Shaft of a direct-drive drone motor. The bell that carries the magnets turns with it, and the propeller hub is screwed to the bell. Heights are from the bell's top face, down negative, in mm.

- Bell: 6.00 bore from 0 to -6.5, fixed to the shaft for good.
- Two 6 x 15 x 5 ball bearings, at -7 to -12 and -28 to -33, already seated in the motor's base when the shaft goes in from above. No fitting force may pass through their balls.
- A 0.5 shim lies under the lower bearing's inner ring. The shaft must hold the rotor down there, yet come out for a bearing change.
- Hub: stands on the bell and has an 8.00 bore, which the shaft centres.
- A circuit board lies at -36; the shaft must not touch it.
- 50 N of lift plus 15 N of spring preload, up to 4,700 rpm, damp air.
- 16,000 a year.

The hub's bore is wider than the bearings', so the shaft wants a head: 7.96 mm across and 3 mm high, standing above the bell. At 16,000 a year, heading it from wire wastes far less than turning it down from 8 mm bar. Stainless 420 can be hardened for the bearing seats and resists damp. The diameters are ground afterwards.

Where the bell sits, the shaft is 6.02 mm, a press fit. Below that it is 5.99 mm and slides through both bearings by hand, so nothing is pressed past the balls.

Lift tries to pull the rotor out upwards. An E-clip under the shim stops it, in a groove of 5 mm diameter. The groove's ledge has 8.5 mm². The clip is open on one side and touches only part of it; on half, 65 N makes about 15 MPa, which is little for this steel. The clip comes off sideways when a bearing is changed.

The shaft ends 1.2 mm below the clip, at -35.4, which leaves 0.6 mm to the board. Drive torque goes from bell to hub through their screws, so the shaft needs no flat or key.

The part in build123d (millimetres):

```python
"""Motor shaft, head up. The bell's top face is at z = 49."""

from build123d import *

LEAD_IN = 0.5
ESC_BACK = 13
CLEAR_OF_BOARD = 3
BASE_FOOT = ESC_BACK + CLEAR_OF_BOARD
TUBE_TOP = 42
SHAFT_D, SHAFT_PRESS, SHAFT_HEAD, SHAFT_GROOVE, CLIP_T = 6, 0.02, (8, 3), 5, 0.7
JOURNAL_D = SHAFT_D - 0.01
SHIM_T = 0.5
BELL_TOP = 49


def outline(points, plane=Plane.XZ, radius=0):
    with BuildSketch(plane) as sketch:
        with BuildLine():
            Polyline(*points, close=True)
        make_face()
        if radius:
            fillet(sketch.vertices(), radius)
    return sketch.sketch


def spun(profile, axis=Axis.Z, mode=Mode.ADD):
    """Revolves a closed profile of (diameter, length along the axis)."""
    revolve(outline([(d / 2, s) if axis == Axis.Z else (s, d / 2) for d, s in profile]), axis, mode=mode)


def grooved_pin(profile, groove_d, low, high):
    spun([(0, profile[0][1]), *profile, (0, profile[-1][1])])
    spun([(groove_d, low), (2 * groove_d, low), (2 * groove_d, high), (groove_d, high)], mode=Mode.SUBTRACT)


CLIP_GROOVE = CLIP_T + 0.05  # DIN 6799
SHAFT_CLIP_Z = BASE_FOOT - SHIM_T - CLIP_T
SHAFT_END = SHAFT_CLIP_Z - 1.2
SHAFT_PROFILE = [(SHAFT_D - 0.6, SHAFT_END), (JOURNAL_D, SHAFT_END + 0.3), (JOURNAL_D, TUBE_TOP), (SHAFT_D + SHAFT_PRESS, TUBE_TOP + LEAD_IN), (SHAFT_D + SHAFT_PRESS, BELL_TOP),
                 (SHAFT_HEAD[0] - 0.04, BELL_TOP), (SHAFT_HEAD[0] - 0.04, BELL_TOP + SHAFT_HEAD[1])]

with BuildPart() as shaft:
    grooved_pin(SHAFT_PROFILE, SHAFT_GROOVE, SHAFT_CLIP_Z, SHAFT_CLIP_Z + CLIP_GROOVE)

result = shaft.part
```
